Two cross-members carry an oven's vessel over a pair of runners 655 apart. The same piece is wanted front and rear, 600 a year. Datum: the left runner's centre line and the runners' top.

- Front: two legs stand on it at 277 and 389 across, on ceramic spacers whose underside is at height 29.5. Spigots of 10 go through and need 1 mm of sideways travel. Each leg bears 250 N. This piece slides in with the vessel and is not fixed.
- Rear: a sheet stand is held flat against its back face by M6 screws, at 223 and 443 across and height 14.75, with 150 N at each. This piece is screwed to each runner by two M6 screws, 27 before and behind its middle, with some adjustment.
- Sensor cables run along the rear one and need holding.
- Dry air inside a warm cabinet.

The span sets the section. With 250 N on each leg, the bending moment is 246 N × 277 mm = 68 N·m. A hat section 29.5 high in 1 mm sheet takes that at 74 MPa, measured through the leg's slot. It is cut and bent from galvanised DX51D, so it needs no paint.

The crown is 34 wide and carries the 28 mm spacers flat. Slots of 16 × 10.5 run across the cabinet and give each spigot 3 mm either way. The vertical flanks give the stand its flat seat; one has two 8.7 holes for M6 clinch nuts.

The feet are 20 wide each. They serve as skids at the front, and at the rear take the M6 screws in 8 mm holes, which allow 1 mm of adjustment. Pairs of small slots along one foot take cable ties. The front piece leaves some holes unused; that costs less than a second drawing.

The model, in CadQuery:

```python
"""Support.

x runs right from the cabinet's left side, so the left runner's centre line is at x = 160; y runs back from the piece's middle, and z up from the runners' top."""

import cadquery as cq


def evenly(first, last, count):
    return [first + (last - first) * k / (count - 1) for k in range(count)]


CLINCH = {4: (5.4, 7.9, 2), 6: (8.7, 11, 4)}  # shank, body, height
HEIGHT = 665
FOOT_H = 30
SHEET = 1
FLOOR = FOOT_H
MID_Z = FLOOR + HEIGHT / 2
FOOT_XS = (160, 815)
RUNNER_H = 16
RUNNER_TOP = FLOOR + SHEET + RUNNER_H
CHAMBER_X = 493
CHAMBER_H = 356
WALL = 3
HALF_H = CHAMBER_H / 2 + WALL
RIB_H = 40
BACK_RIBS = (-110, 0, 110)
HEATER_PITCH = 56
RIB_XS = (-HEATER_PITCH, HEATER_PITCH)
LEG_L = 52
LEG_PAD_T = 3
SPACER_H = 10
LEG_SLOT = (16, 10.5)
SUPPORT_END, SUPPORT_W, SUPPORT_FOOT, SUPPORT_HOLE_D = 15, 34, 20, 8
SUPPORT_TOP = MID_Z - HALF_H - RIB_H - LEG_PAD_T - LEG_L - SPACER_H
SUPPORT_HOLES = [(x, s * (SUPPORT_W + SUPPORT_FOOT) / 2) for x in FOOT_XS for s in (-1, 1)]
SUPPORT_TIES = [(x, SUPPORT_W / 2 + 12) for x in evenly(215, 715, 5)]
STAND_SCREWS = [(CHAMBER_X + x, (RUNNER_TOP + SUPPORT_TOP) / 2) for x in BACK_RIBS[::2]]
TIE_SLOT = (5, 2)
TIE_BRIDGE = 5
TIE_SIDES = [s * (TIE_BRIDGE + TIE_SLOT[1]) / 2 for s in (-1, 1)]


def hat(w, h, feet, t, start, end):
    """A hat section on its feet, along x: w over the crown, h high, and feet overall."""
    r = t  # inside radius of the bends
    outer = r + t
    return (
        cq.Workplane("YZ", origin=(start, 0, 0))
        .moveTo(0, h)
        .lineTo(w / 2 - outer, h)
        .tangentArcPoint((outer, -outer))
        .lineTo(w / 2, t + r)
        .tangentArcPoint((r, -r))
        .lineTo(feet / 2, t)
        .lineTo(feet / 2, 0)
        .lineTo(w / 2 - t + outer, 0)
        .tangentArcPoint((-outer, outer))
        .lineTo(w / 2 - t, h - t - r)
        .tangentArcPoint((-r, r))
        .lineTo(0, h - t)
        .close()
        .extrude(end - start)
        .mirror("XZ", union=True)
    )


high = SUPPORT_TOP - RUNNER_TOP

support = hat(
    SUPPORT_W, high, SUPPORT_W + 2 * SUPPORT_FOOT, SHEET,
    FOOT_XS[0] - SUPPORT_END, FOOT_XS[1] + SUPPORT_END,
)

leg_slots = (
    cq.Workplane("XY", origin=(0, 0, high))
    .pushPoints([(CHAMBER_X + x, 0) for x in RIB_XS])
    .slot2D(*LEG_SLOT)
    .extrude(-SHEET)
)
foot_holes = (
    cq.Workplane("XY")
    .pushPoints(SUPPORT_HOLES)
    .circle(SUPPORT_HOLE_D / 2)
    .extrude(SHEET)
)
tie_slots = (
    cq.Workplane("XY")
    .pushPoints([(x, y + side) for x, y in SUPPORT_TIES for side in TIE_SIDES])
    .slot2D(*TIE_SLOT)
    .extrude(SHEET)
)
screw_holes = (
    cq.Workplane("XZ", origin=(0, 0, -RUNNER_TOP))
    .pushPoints(STAND_SCREWS)
    .circle(CLINCH[6][0] / 2)
    .extrude(-SUPPORT_W / 2)
)

result = support.cut(leg_slots).cut(foot_holes).cut(tie_slots).cut(screw_holes)
```
